This part carries a benchtop chiller's coolant tank, high at the rear. Distances run forward from the rear panel's inner face, up from the base deck, and inward (+) from the tank's centreline.
- Load: 4.1 kg of coolant and 0.9 kg of tank, so 49 N.
- The tank measures 222 × 164 mm and starts 32 mm forward. Its mat's underside is 295 mm up.
- Two nozzles, 22 mm across and already fitted, drop through at 91 and 218 mm forward, -37 mm.
- Two steel bands go round tank and support.
- The rear panel takes M4 screws 279 mm up, at -58 and +57 mm. The deck has an M6 nut 236 mm forward, at +12 mm.
- A motor stands from 64 to 207 mm forward, up to 170 mm high. A compressor begins at 277 mm.
- Three cable mounts snap into 4.8 mm holes, in sheet up to 1.6 mm thick.
- Damp air; 3,000 a year.

The rear panel is close enough to carry nearly half the load, so I screw the shelf's rear edge to it. The motor takes most of the floor under the tank, and a single leg in front stands in the gap between motor and compressor.

It is one piece of 1.5 mm galvanised sheet, punched and bent. Nobody sees it, so the zinc is finish enough. The leg is 44 mm wide and 295 mm tall. It carries about 28 N and would buckle near π² × 210,000 × 12.4 / 295² = 295 N, ten times that.

The sides turn down 16 mm. That stiffens the plate and gives the bands two edges to pull under. The plate is 152 mm wide, 6 mm narrower than the tank on each side. The rear flange is 25 mm deep and holds two clinched M4 nuts, so the screws go in from outside.

Two 30 mm holes leave 4 mm round the nozzles as the tank is lowered. The foot has a 7 mm hole for its M6 bolt.

The three cable mounts set the sheet's thickness. Their barbs grip 1.6 mm at most, so they lock in 1.5 mm; 2 mm sheet would be 0.4 mm too thick for them.

The model, in CadQuery:

```python
"""Shelf.

x runs rearward from the cabinet's front, y inward, z up from the bench.
The rear panel's inner face is at x = 653.8, the tank's centreline at y = -82, the deck at z = 20.
"""

import cadquery as cq

Z = cq.Vector(0, 0, 1)
L = 655
T, TB, R = 1.2, 1.5, 2  # panel sheet, shelf sheet (its cable mounts grip 1.6 at most), inside bend radius
CLINCH_HOLE = 5.4  # for M4 self-clinching nuts
DECK = 20
REAR_IN = L - T
FILL_X = 563
FILL_Y = -119
FOAM = 10
TANK_Y = (-164, 0)
TANK_Z = (325, 452)
SHELF_Z = TANK_Z[0] - FOAM
LEG_X = 402
LEG_Y = -70
RETURN_X = 436
TANK_PORTS = [(x, FILL_Y) for x in (FILL_X, RETURN_X)]  # draw, under the filler, and return
LEG_BOLT = (LEG_X + 16, LEG_Y)
SHELF_SCREWS = [(y, SHELF_Z - 16) for y in (-140, -25)]
MOUNT_HOLE = 4.8
# nylon saddles for cable ties, which keep the wires off the steel
LEG_MOUNTS = [(LEG_Y, 235), (LEG_Y - 15, 275)]
SHELF_MOUNT = (540, -55)


def rounded(sketch, p, r):
    """Lines through the points p, with a radius at each square corner."""
    for a, b, c in zip(p, p[1:], p[2:]):
        start = b - (b - a).normalized() * r
        end = b + (c - b).normalized() * r
        sketch = sketch.lineTo(start.x, start.y).tangentArcPoint((end.x, end.y), relative=False)
    return sketch.lineTo(p[-1].x, p[-1].y)


def bent(plane, corners, span, t=TB, r=R):
    """A bent strip from the corners of its outer face; the sheet lies to their left."""
    p = [cq.Vector(*c) for c in corners]
    left = [Z.cross(b - a).normalized() for a, b in zip(p, p[1:])]
    inner = [p[0] + left[0] * t]
    inner += [q + (m + n) * t for q, m, n in zip(p[1:], left, left[1:])]
    inner += [p[-1] + left[-1] * t]
    inner.reverse()

    sketch = cq.Workplane(plane).workplane(offset=min(span)).moveTo(p[0].x, p[0].y)
    sketch = rounded(sketch, p, r + t).lineTo(inner[0].x, inner[0].y)
    return rounded(sketch, inner, r).close().extrude(abs(span[1] - span[0]))


y0, y1, c = TANK_Y[0] + 6, TANK_Y[1] - 6, R + TB

top = bent("YZ", [(y1, SHELF_Z - 16), (y1, SHELF_Z), (y0, SHELF_Z), (y0, SHELF_Z - 16)], (LEG_X + c, REAR_IN - c))
rear = bent("XZ", [(REAR_IN, SHELF_Z - 25), (REAR_IN, SHELF_Z), (500, SHELF_Z)], (-y0 - c, -y1 + c))
leg = bent("XZ", [(500, SHELF_Z), (LEG_X, SHELF_Z), (LEG_X, DECK), (LEG_X + 26, DECK)], (-LEG_Y - 22, -LEG_Y + 22))

result = (
    top.union(rear)
    .union(leg)
    .copyWorkplane(cq.Workplane("XY", origin=(0, 0, SHELF_Z)))
    .pushPoints(TANK_PORTS)
    .hole(30, TB)
    .copyWorkplane(cq.Workplane("YZ", origin=(REAR_IN, 0, 0)))
    .pushPoints(SHELF_SCREWS)
    .hole(CLINCH_HOLE, TB)
    .copyWorkplane(cq.Workplane("YZ", origin=(LEG_X + TB, 0, 0)))
    .pushPoints(LEG_MOUNTS)
    .hole(MOUNT_HOLE, TB)
    .copyWorkplane(cq.Workplane("XY", origin=(0, 0, SHELF_Z)))
    .pushPoints([SHELF_MOUNT])
    .hole(MOUNT_HOLE, TB)
    .copyWorkplane(cq.Workplane("XY", origin=(0, 0, DECK + TB)))
    .pushPoints([LEG_BOLT])
    .hole(7, TB)
)
```
